Task: clamp a robot's shoulder reducer into its cheek, and give the outer cover something to screw to. 150 a year.

All sizes are on the shoulder axis, angles seen from outside. The reducer's flange is 142 mm in diameter, with twelve clearance holes for M5 screws on a 131 mm circle, from 15°. The screws go on into threads in the cheek and are tightened to about 6 kN each. Behind the flange a boss of 118 mm diameter stands 12 mm out. The reducer sits in a recess of 150 mm diameter whose floor lies 1 mm below the flange's outer face.

The cover's bosses meet a plane 8 mm above that face, with M3 screws on a 138 mm circle at 150°, 180° and 240°. The reducer reacts up to 350 N m against the cheek. Under the cover it is dry.

A plain ring does both jobs. It is 8 mm thick, so its outer face is where the cover's bosses land, and 149 mm across, to drop into the recess. Since the recess floor lies 1 mm lower, the ring touches only the reducer's flange, and all the screws' force goes into the joint that holds the 350 N m.

The bore is 118.1 mm, a free fit over the boss, with a 2 mm chamfer on the outside.

Under each M5 head about 33 mm² carries 6 kN, which is some 180 MPa. 6061-T6 takes that without yielding, and it is light and quick to turn. The ring is turned in two chuckings and drilled on the mill.

The three M3 threads go right through. They lie midway between clamping screws, where the ring has most metal.

CAD program (OpenSCAD, mm):

```openscad
// J2 flange.

$fn = 96;

PILOT_D = 118;
BOLTS = [131, 12, 5, 15]; // circle, count, thread, start angle
CHEEK_PLAY = 0.1;
CHEEK_FLANGE_D = 149;
CHEEK_FLANGE_T = 8;
SHOULDER_COVER_CIRCLE = 138;
SHOULDER_COVER_ANGLES = [120, 180, 210];
COVER_THREAD = 3;
CLEAR = 5.5;
LEAD_IN = 0.5;
PILOT_LEAD_IN = 2;
eps = 0.01;

// A hole through the flange, on a circle of that diameter.
module drilled(circle_d, angle, d) {
    rotate([0, 0, angle])
        translate([circle_d / 2, 0, -eps])
            cylinder(d = d, h = CHEEK_FLANGE_T + 2 * eps);
}

// The turned ring, with each corner chamfered.
module turned() {
    outer = CHEEK_FLANGE_D / 2;
    inner = (PILOT_D + CHEEK_PLAY) / 2;
    rotate_extrude($fn = 360)
        polygon([
            [inner + LEAD_IN, 0],
            [outer - LEAD_IN, 0],
            [outer, LEAD_IN],
            [outer, CHEEK_FLANGE_T - LEAD_IN],
            [outer - LEAD_IN, CHEEK_FLANGE_T],
            [inner + PILOT_LEAD_IN, CHEEK_FLANGE_T],
            [inner, CHEEK_FLANGE_T - PILOT_LEAD_IN],
            [inner, LEAD_IN]
        ]);
}

module flange_holes() {
    for (k = [0 : BOLTS[1] - 1])
        drilled(BOLTS[0], BOLTS[3] + 360 * k / BOLTS[1], CLEAR);
}

// Those of the shoulder covers: on the rear half, clear of the harness
module cover_screws() {
    for (angle = SHOULDER_COVER_ANGLES)
        drilled(SHOULDER_COVER_CIRCLE, -angle, COVER_THREAD);
}

difference() {
    turned();
    flange_holes();
    cover_screws();
}
```
